Inside a robot's hollow swivel reducer, a fixed tube must keep two cables, sleeved to 20 and 15 mm, off an input sleeve that spins at about 1200 rpm. Measured up from the reducer's mounting face, the base has a 70 mm recess whose floor is at −4.5 mm; the reducer closes it at 0 and should trap a 2 mm O-ring there. The spinning sleeve has a 57 mm bore. At 90 to 98 mm a 55 x 68 x 8 lip seal in the turret runs on the tube, through 340° of travel; its lip faces down and bears at about 92 mm. Plastic liners with a 44 mm bore fit both ends, and must stay in when it is cold. We build 500 a year.

The seal and the sleeve fix the outside at 55 mm, which leaves a 1 mm gap to the spinning bore. With a 48 mm bore the wall is 3.5 mm, and the lined way still passes both cables side by side, since 20 + 15 = 35 mm.

I turn it from hollow C45 bar, 104.5 mm long. The seal's land is hardened and ground, because grit under the lip would score soft steel. A 25° taper at the top leads the lip on without cutting it.

The foot has a flange 3 mm thick. In the 4.5 mm recess that leaves 1.5 mm for the 2 mm O-ring, so the reducer squeezes the ring and holds the tube down without screws. Near each end a groove 0.4 mm deep in the bore lets a barbed liner snap in, for when the cold loosens its press fit.

CAD program (CadQuery, mm):

```python
"""Swivel guard tube."""

import math
import cadquery as cq

LEAD = 0.5  # lead-in of seats and spigots
LIP_ANGLE = 25  # of the tapers that open a seal's lip
FIT = 0.08  # taken off a spigot
CORD_GAP = 1.5


def lip_taper(d, end):
    """The two corners (radius, z) of the taper by which a land enters its seal, after DIN 3760."""
    drop = 2 if d > 40 else 1.6 if d > 30 else 1.2
    return [(d / 2, end - round(drop / math.tan(math.radians(LIP_ANGLE)), 2)), (d / 2 - drop, end)]


BARB_GROOVE, BARB_GROOVE_Z = 0.4, (6, 9.15)  # depth, and walls from the tube's end


def barb_groove(r, end, way=1):
    """The corners of the groove that a bush's barb snaps into; way is the side that the tube's end looks to."""
    near, far = (end - way * z for z in BARB_GROOVE_Z)
    return [(r, near), (r + BARB_GROOVE, near), (r + BARB_GROOVE, far), (r, far)][::way]


TUBE_FOOT = -3 - CORD_GAP
d, bore, flange_d, length = 55, 48, 70, 100
flange = (flange_d - FIT) / 2

# Keeps the cables off a fast sleeve.
profile = [
    *barb_groove(bore / 2, length),
    *barb_groove(bore / 2, TUBE_FOOT, -1),
    (bore / 2, TUBE_FOOT + LEAD),
    (bore / 2 + LEAD, TUBE_FOOT),
    (flange - LEAD, TUBE_FOOT),
    (flange, TUBE_FOOT + LEAD),
    (flange, -CORD_GAP),
    (d / 2, -CORD_GAP),
    *lip_taper(d, length),
    (bore / 2 + LEAD, length),
    (bore / 2, length - LEAD),
]

result = cq.Workplane("XZ").polyline(profile).close().revolve(360, (0, 0), (0, 1))
```
